The steam wand of an espresso machine swivels on a ball joint; design the ball end. Measure down the wand from the ball's centre. Above, a plastic seat with a 45 degree cone, made for a 12 mm ball, presses with 53 N. Below, a cap nut carries the ball on a cone. Its opening is narrowest, 10.95 mm, down to 2.8 mm below the centre, then flares to 14 mm at 5 mm. The wand is a stainless tube, 10 mm outside and 7 mm inside, which starts at 12 mm. It must swing 22 degrees off the nut's axis every way and pass steam at 140 °C. Milk and water splash the joint. Quantity: 4,000 a year.

The swing decides the neck. If the 10 mm tube ran right up to the ball, it would meet the nut's opening at less than 9 degrees. I turn the neck down to 8 mm, which just allows 22 degrees.

Ball, neck and spigot are one piece of stainless steel 303, turned and then polished, because the seat seals on the ball's surface.

The spigot is 6.9 mm in diameter and 8 mm long. In the 7 mm tube this leaves 0.05 mm all round for silver brazing, and the neck's shoulder sets the depth. Since neither the ball nor a bent wand passes through the nut, the nut goes over the spigot before brazing.

A 4 mm hole runs through the whole part. It leaves 1.45 mm of wall in the spigot and a closed band of sphere for the seat.

CAD program (CadQuery, mm):

```python
"""Wand ball."""

import cadquery as cq

WATERWAY = 4
BALL_D = 12
BALL_NECK = 12
BALL_SPIGOT = 8
BALL_NECK_D = 8
WAND_D = 10
WAND_WALL = 1.5


def rod(d, z0, z1):
    return cq.Workplane("XY", origin=(0, 0, z0)).circle(d / 2).extrude(z1 - z0)


ball = (
    cq.Workplane("XY")
    .sphere(BALL_D / 2)
    .union(rod(BALL_NECK_D, -BALL_NECK, 0))
    .union(rod(WAND_D - 2 * WAND_WALL - 0.1, -BALL_NECK - BALL_SPIGOT, 0))  # brazed into the tube
    .cut(rod(WATERWAY, -BALL_NECK - BALL_SPIGOT - 1, BALL_D))
)

result = ball
```
